Background: a cleaning robot raises a floor tool on pairs of equal, parallel links, one above the other. Design the link.

- Pivots 70 mm apart; each link swings from 9° above level to 16° below.
- At both ends it straddles a bracket 138 mm wide over its outer faces. The pivots are shoulder screws, 6 mm diameter and 5 mm long, one on each side.
- Flanged polymer bushes turn on the screws: 8 mm outside, 4 mm long with a 1 mm flange.
- The two links of a pair are 28 mm apart and must not touch.
- From 8 mm above the pivots upward, the brackets reach 15 mm from them along the link.
- If the tool snags at full thrust, one link carries 1,600 N along its length.
- Both sides must swing together.
- Splashes of dirty water.
- We need 8,000 a year.

Two separate arms would let the tool twist, so I make both from one piece of 3 mm S235, cut by laser and bent into a U. Each arm is 16 mm high with round ends. A bridge 20 mm wide joins the arms at mid-length, clear of both brackets.

The arms' inner faces are 141 mm apart. With a 1 mm bush flange on each side, that leaves 0.5 mm of play a side on the 138 mm bracket. The arm and flange together are 4 mm, the bush's length.

The bridge's top is 17 mm above the pivots, and the arms reach 8 mm below them. That makes 25 mm of the 28 mm pitch, so stacked links clear each other by 3 mm when level and 1.9 mm at 16°.

At an eye, (16 − 8) × 3 = 24 mm² carries half the snag load: 800 / 24 = 33 MPa. The 8 mm eyes are reamed for the bushes, and the piece is zinc plated against splashes.

The model, in build123d:

```python
"""Yoke. A parallel link, from its pivot on the frame along x."""

import math
from build123d import *

HALF = 236
PLATE = 3
BEND_R = 3
YOKE_BUSH = (6, 8)
LINK = 70
YOKE_Y = 70.5
CUT, COMMON = Mode.SUBTRACT, Mode.INTERSECT
Y = Vector(0, 1, 0)


def path(points, closed=True):
    """A wire through corners (u, v) or (u, v, radius)."""
    corners, edges, ends = [Vector(*p[:2]) for p in points], [], []
    for k, p in enumerate(points):
        here = corners[k]
        if len(p) < 3 or not p[2]:
            ends.append((here, None, here))
            continue
        a, b = (corners[k - 1] - here).normalized(), (corners[(k + 1) % len(points)] - here).normalized()
        half = math.radians(a.get_angle(b)) / 2
        run = p[2] / math.tan(half)
        ends.append((here + a * run, here + (a + b).normalized() * p[2] * (1 / math.sin(half) - 1), here + b * run))
    for k, (start, middle, end) in enumerate(ends):
        if middle is not None:
            edges.append(Edge.make_three_point_arc(start, middle, end))
        following = ends[(k + 1) % len(ends)][0]
        if (closed or k + 1 < len(ends)) and (following - end).length > 1e-6:
            edges.append(Edge.make_line(end, following))
    return Wire(edges)


def outline(points, plane=Plane.XY):
    return plane * Face(path(points))


def at_x(x):
    """The plane with (u, v) = (y, z)."""
    return Plane.YZ.offset(x)


def at_y(y):
    """The plane with (u, v) = (x, z)."""
    return Plane.XZ.offset(-y)


def at_z(z):
    return Plane.XY.offset(z)


def prism(points, axis, start, end, mode=Mode.ADD):
    """An outline extruded along x, y or z."""
    plane, way = {"x": (at_x, (1, 0, 0)), "y": (at_y, (0, 1, 0)), "z": (at_z, (0, 0, 1))}[axis]
    return extrude(outline(points, plane(start)), end - start, dir=way, mode=mode)


def bent(line, t):
    """The section of a sheet t thick that lies to the left of a line; corners of the line are bends."""
    near, far = [], []
    for k, p in enumerate(line):
        ways = [(Vector(*b) - Vector(*a)).normalized() for a, b in zip(line, line[1:])]
        a, b = ways[max(k - 1, 0)], ways[min(k, len(ways) - 1)]
        move, turn = Vector(-a.Y - b.Y, a.X + b.X) * (t / (1 + a.dot(b))), a.cross(b).Z
        radii = (0, 0) if abs(turn) < 1e-9 else (BEND_R + t, BEND_R) if turn > 0 else (BEND_R, BEND_R + t)
        near.append((*p, radii[0]))
        far.append((p[0] + move.X, p[1] + move.Y, radii[1]))
    return near + far[::-1]


def holes(places, way, d, depth, point=False):
    """Holes from each place along way; point: blind, with the drill's cone."""
    frames = [Plane(Vector(p), z_dir=way) for p in places]
    profile = [(0, 0), (d / 2, 0), (d / 2, depth), (0, depth + 0.3 * d * point)]
    add([Solid.revolve(outline(profile, Plane(f.origin, f.x_dir, -f.y_dir)), 360, Axis(f.origin, way)) for f in frames], mode=CUT)


def through_y(points, d):
    holes([(x, -HALF, z) for x, z in points], Y, d, 2 * HALF)


y, web = YOKE_Y + PLATE, 17
with BuildPart() as yoke:
    prism(bent([(y, -8), (y, web), (-y, web), (-y, -8)], PLATE), "x", -8, LINK + 8)
    prism([(-8, -8, 8), (LINK + 8, -8, 8), (LINK + 8, 8, 8), (LINK / 2 + 10, 8, 1.5), (LINK / 2 + 10, 20), (LINK / 2 - 10, 20), (LINK / 2 - 10, 8, 1.5), (-8, 8, 8)], "y", -HALF, HALF, COMMON)
    through_y([(0, 0), (LINK, 0)], YOKE_BUSH[1])

result = yoke.part
```
